The condenser of a small chiller has 24 straight refrigerant passages through a pack of fins. Design the part that forms two neighbouring passages and joins them at the left end. All positions are measured from the middle of the pack.

- The pack and its end plates reach 76.2 mm to each side. The fin holes are 7.92 mm, the plate holes 8 mm; neighbouring holes are 25 mm apart in every direction used.
- The part is pushed in from the left and must end up tight in the fins, so that heat passes.
- At the right end, connecting tubes of 6.35 mm outside diameter enter it by 11 mm and must seal for life.
- The cabinet's left side is 104.8 mm from the middle.
- Refrigerant R404A, up to 32 bar and 80 °C.
- 12 per chiller, 12,000 a year.

A U-bend of soft copper tube makes two passages with no joint at the left end. Straight tubes would need 12 more bends and 24 more brazed joints, each a possible leak.

The tube is 8 mm outside and 0.75 mm thick in its final state. It goes in loose and is expanded through its open ends, which presses it into the 7.92 mm fin holes; soft copper allows that without cracking. Its 6.5 mm bore takes the 6.35 mm connecting tubes with a thin gap for brazing.

The bend's radius is 12.5 mm, half the hole spacing, so one shape fits all 12 places. The outer wall thins there to about 0.75 × 12.5/16.5 = 0.57 mm. At 32 bar that gives 3.2 × 6.5/(2 × 0.57) = 18 MPa, far below the 220 MPa or so at which soft copper breaks.

The legs are 161 mm long. They stand 5.8 mm out of the right plate for the torch, and the bend stays 9 mm clear of the cabinet's side.

The part in build123d (millimetres):

```python
"""Hairpin. The origin is the centre of the bend, midway between its two holes and 79 mm left of the pack's middle; the legs point right, along +X."""

from build123d import *

X = Vector(1, 0, 0)
WIDE_LINE = (8, 0.75)
FIN_PITCH = 2
FINS = 75
TUBE_PITCH = 25
FIN_X = FINS * FIN_PITCH / 2
LINE_R = TUBE_PITCH / 2
TUBE_END_X = FIN_X + 7
HAIRPIN_LEG = TUBE_END_X + FIN_X + 4


def u_tube(leg, d, wall):
    with BuildPart() as piece:
        with BuildLine():
            Line((leg, -LINE_R), (0, -LINE_R))
            ThreePointArc((0, -LINE_R), (-LINE_R, 0), (0, LINE_R))
            Line((0, LINE_R), (leg, LINE_R))
        with BuildSketch(Plane((leg, -LINE_R, 0), z_dir=X)):
            Circle(d / 2)
            Circle(d / 2 - wall, mode=Mode.SUBTRACT)
        sweep()
    return piece.part


result = u_tube(HAIRPIN_LEG, *WIDE_LINE)
```
